- Cross pin in a sheet-steel lifting arm. One carries a rope sheave, another the rope's fixed end.
- Arm: two 4 mm walls, 120 mm over their outsides, with 15.05 mm holes in line.
- Sheave: two ball bearings, 15 mm bore and 11 wide, side by side in the middle. Rope end: an 8 mm wide thimble in the middle. Loose tubes fill the remaining width.
- Rope tension: up to 910 N. It turns through 90° at the sheave.
- Far side: M12 washer, 2.5 mm, and a self-locking nut, 14.4 mm high.
- It must come out from one side for a rope change.
- Two per machine: 240 a year.

Sheave duty is the harder one. The rope's two runs add up to 910 × √2 = 1,290 N, shared by two bearings 5.5 mm either side of the middle. Between wall centres 116 mm apart that bends the pin with 645 × 52.5 = 33,900 N mm, or 102 MPa on a 15 mm shank. C45 bears it without hardening.

The shank is a plain 15 mm over 119 mm, so it stops 1 mm short of the far wall's outside. The nut therefore pulls the walls onto the tubes and not onto the pin's own step. The M12 end stands 21 mm out of the wall and takes washer and nut with about 4 mm to spare.

The head is a hexagon, 22 mm across flats and 6 high. Turned from hexagon bar, it needs no milling, and a spanner holds it while the nut is undone.

CAD program (build123d, mm):

```python
"""Nose pin."""

from collections import namedtuple
from build123d import *

Thread = namedtuple("Thread", "d pitch core")
M12 = Thread(12, 1.75, 10.2)
ARM_W = 120
PIN_D = 15
PIN_HEAD = 22
PIN_HEAD_H = 6
PIN_THREAD_L = 21


def outline(points, plane=Plane.XZ):
    with BuildSketch(plane) as sketch:
        Polygon(*points, align=None)
    return sketch.sketch


def hexagon(across_flats, z=0):
    with BuildSketch(Plane.XY.offset(z)) as sketch:
        RegularPolygon(across_flats / 2, 6, major_radius=False)
    return sketch.sketch


def pin_section(grip):
    """From the face under the head to the tip; the shank stops short of the washer."""
    r, shank, tip = PIN_D / 2, 1 - grip, -grip - PIN_THREAD_L
    return [(0, tip), (M12.d / 2 - 1.2, tip), (M12.d / 2, tip + 1.2), (M12.d / 2, shank), (r - 0.5, shank), (r, shank + 0.5), (r, 0), (0, 0)]


grip = ARM_W

with BuildPart() as part:
    revolve(outline(pin_section(grip)), Axis.Z)
    extrude(hexagon(PIN_HEAD), amount=PIN_HEAD_H)

result = part.part
```
